Needed: a holder for the tail end of a quadcopter's battery cell that lets pupils take the cell out by hand. The holder itself stays put. Origin: tail standoff axis on the lower plate, +x left, +y tail, +z up, mm.
- Standoff: hexagon 3.5 across flats, 15 high, with a plate above and below.
- Cell: 17 wide about x = 0, tail face at y = -10.3, 6.2 high, or 6.8 when swollen.
- In a crash the cell pushes rearward with 13 N, and its tail lifts with 6.5 N.
- To come out, the cell's tail swings 12 degrees to the left about (7.5, -53.1), then slides out past the standoff's left side. Its right rear corner moves back 2.2 in the swing.
- Lower plate: free 2.2 hole at (-4, -6.75).
- Propellers at (±26.5, -19.3), blades 20 long; their tips sweep from z = 9.8 up.
- 500 a year, indoors.

The cell must be stopped behind and above, yet be free to leave on the left. So only the right half has a wall. It stands 2.3 mm behind the cell, just enough for the swinging corner, and a 1.2 mm guide closes the right side. On the left everything below 7.2 mm is cut away, including half the sleeve round the standoff.

The roof starts at 7.2 mm, 0.4 mm above a swollen cell. Its outer corners lie under the blade tips, so there it is only 1.2 mm thick. It steps up to 3.4 mm in the middle, where no blade reaches. That middle 4 mm alone would carry the lifting tail: 6.5 N x 3.9 mm over 7.7 mm³ is 3.3 MPa.

The sleeve is 15 mm high, so the plates hold it down. Its bore is round, and a 2 mm peg in the plate sets the heading. PA12 powder printing makes the undercut in one piece, standing on its foot.

The part in CadQuery (millimetres):

```python
"""Battery cradle. A T about the tail standoff, pegged to the lower plate. Its right half stops the cell; its left half is open under the stepped roof, and lets the cell out."""

from math import cos, radians
import cadquery as cq

POST_AF = 3.5
POST_H = 15.0
POST_OUT = 45.8
CELL_W = 17.0
CELL_L = 67.0
CELL_H = 6.2
CELL_FRONT = -31.5
SWING_ROOM = 2.3
PRINT_PLAY = 0.3
LEAD_IN = 0.3
PEG_D, PEG_L = 2.0, 1.2  # in M2 clearance holes of the lower plate
STOP_T = 2.5
GUIDE_T = 1.2
GUIDE_L = 3.8
GUIDE_X = CELL_W / 2 + PRINT_PLAY
TAIL_STOP = CELL_FRONT + CELL_L + SWING_ROOM
TAIL_PEG = (-4.0, TAIL_STOP + STOP_T / 2)
SLEEVE_D, BAR_W, STEM_W = 7.0, 16.0, 4.0
ROOF_Z, ROOF_T, ROOF_L, ROOF_STEPS, ROOF_RISE = CELL_H + 1.0, 1.2, 8.0, 5, 0.55  # a cell that has swollen by a tenth still goes under it


def peg():
    return cq.Workplane().circle(PEG_D / 2).extrude(-PEG_L).faces("<Z").edges().chamfer(LEAD_IN)


face, top = TAIL_STOP - POST_OUT, ROOF_Z + ROOF_T + (ROOF_STEPS - 1) * ROOF_RISE

corner = (
    cq.Workplane(origin=(-GUIDE_X - GUIDE_T, face - GUIDE_L, 0))
    .box(GUIDE_X + GUIDE_T, STOP_T + GUIDE_L, ROOF_Z + ROOF_T, centered=False)
    .edges("|Z and <X and >Y")
    .chamfer(GUIDE_X + GUIDE_T - BAR_W / 2)
    .cut(cq.Workplane(origin=(-GUIDE_X, face - GUIDE_L, 0)).box(GUIDE_X, GUIDE_L, ROOF_Z, centered=False))
)

roof_plane = cq.Workplane(origin=(0, face + STOP_T - ROOF_L, ROOF_Z))
gable = roof_plane.box(BAR_W, ROOF_L, ROOF_T, centered=(True, False, False))
for k in range(1, ROOF_STEPS):
    width = BAR_W - k * (BAR_W - STEM_W) / (ROOF_STEPS - 1)
    gable = gable.union(roof_plane.box(width, ROOF_L, ROOF_T + k * ROOF_RISE, centered=(True, False, False)))
gable = gable.edges("|Y").edges(">X").edges("<Z").chamfer(LEAD_IN)

stem = cq.Workplane(origin=(0, face, 0)).box(STEM_W, -face, top, centered=(True, False, False))
sleeve = cq.Workplane().circle(SLEEVE_D / 2).extrude(POST_H)

cradle = (
    corner.union(gable)
    .union(stem)
    .union(sleeve)
    .cut(cq.Workplane().circle((POST_AF / cos(radians(30)) + PRINT_PLAY) / 2).extrude(POST_H))
    .faces("<Z")
    .edges(cq.selectors.RadiusNthSelector(0))
    .chamfer(LEAD_IN)
    .cut(cq.Workplane().box(BAR_W, -2 * face, ROOF_Z, centered=(False, True, False)))
    .union(peg().translate((TAIL_PEG[0], TAIL_PEG[1] - POST_OUT, 0)))
)

result = cradle
```
